An encoder with its own bearings rides on the rear end of a servo motor's shaft. Its body must not turn with the shaft, yet must follow the shaft end when that wanders by up to 0.05 mm, without loading the encoder's bearings by more than a few newtons. Seen along the shaft, the motor's end shield offers two M2.5 threads at (±20.2, 0) mm on seats that face rearward, and the encoder has two at (0, ±14.5) mm on 5 mm pads that face forward. The encoder's hub, 12 mm across, spins through the middle, and the space round the part is 48 mm across. Any play or softness in rotation becomes a position error. 20,000 motors a year each take one.

Stiff in rotation but soft sideways: a flat spring with leaves in two directions does this without play. It is stamped from hard 301 strip, 0.3 mm thick.

A middle plate hangs on two leaves from the shield's lugs, and these give in one direction. Two more leaves, square to the first, carry the encoder's lugs and give in the other. When the body tries to turn, every leaf is pulled or pushed lengthwise, where it is stiff.

Each leaf is 0.6 mm wide and about 9.7 mm free. Two together give 2 x 12EI/L³, about 27 N/mm, so 0.05 mm of wander costs about 1.3 N. Being thin, the leaves also give along the shaft.

The corners of the outline are rounded by 0.4 mm, since the leaves bend at every turn. The 14 mm bore leaves 1 mm round the hub, and 2.9 mm holes take the M2.5 screws.

The part in OpenSCAD (millimetres):

```openscad
// Torque arm. A stiff middle plate hangs on two leaves from the shield's lugs, and carries the encoder's lugs on two leaves square to these.

$fn = 96;

M25_CLEAR = 2.9;
ARM_OUTER_R = 20.2;
ARM_T = 0.3;
ARM_BORE = 14;
ARM_LUG = 5.6;
ARM_INNER_R = 14.5;
// four leaves give across the shaft and along it, and are stiff round it
LEAF_W = 0.6;
LEAF_END = 12.5;
LEAF_SLIT = 1;
LEAF_ROOT = 2.2;
LEAF_CORNER = 0.4;
ARM_POINTS = [[ARM_OUTER_R, 0], [-ARM_OUTER_R, 0]];
ENCODER_POINTS = [[0, ARM_INNER_R], [0, -ARM_INNER_R]];

outer = ARM_INNER_R + LEAF_W / 2;
inner = ARM_INNER_R - LEAF_W / 2;

// the leaf ends inside its root, clear of the root's rounded corners
module leaf() {
    translate([inner, 0])
        square([LEAF_W, LEAF_END + LEAF_ROOT / 2]);
    translate([ARM_INNER_R, 0])
        circle(d = ARM_LUG);
}

module leaf_root() {
    width = LEAF_W + LEAF_SLIT + LEAF_ROOT;
    translate([outer - width, LEAF_END])
        square([width, LEAF_ROOT]);
}

module plate() {
    difference() {
        square(2 * (inner - LEAF_SLIT), center = true);
        for (a = [0:90:270])
            rotate(a)
                translate([ARM_INNER_R, 0])
                    circle(ARM_LUG / 2 + LEAF_SLIT);
    }
    for (a = [0:90:270])
        rotate(a)
            leaf_root();
}

module outline() {
    // inner corners
    offset(r = -LEAF_CORNER)
        offset(delta = LEAF_CORNER)
            union() {
                // outer corners
                offset(r = LEAF_CORNER)
                    offset(delta = -LEAF_CORNER)
                        plate();
                for (a = [0:90:270])
                    rotate(a)
                        leaf();
                for (a = [0, 180])
                    rotate(a)
                        hull()
                            for (x = [ARM_INNER_R, ARM_OUTER_R])
                                translate([x, 0])
                                    circle(d = ARM_LUG);
            }
}

linear_extrude(ARM_T)
    difference() {
        outline();
        circle(d = ARM_BORE);
        for (p = concat(ARM_POINTS, ENCODER_POINTS))
            translate(p)
                circle(d = M25_CLEAR);
    }
```
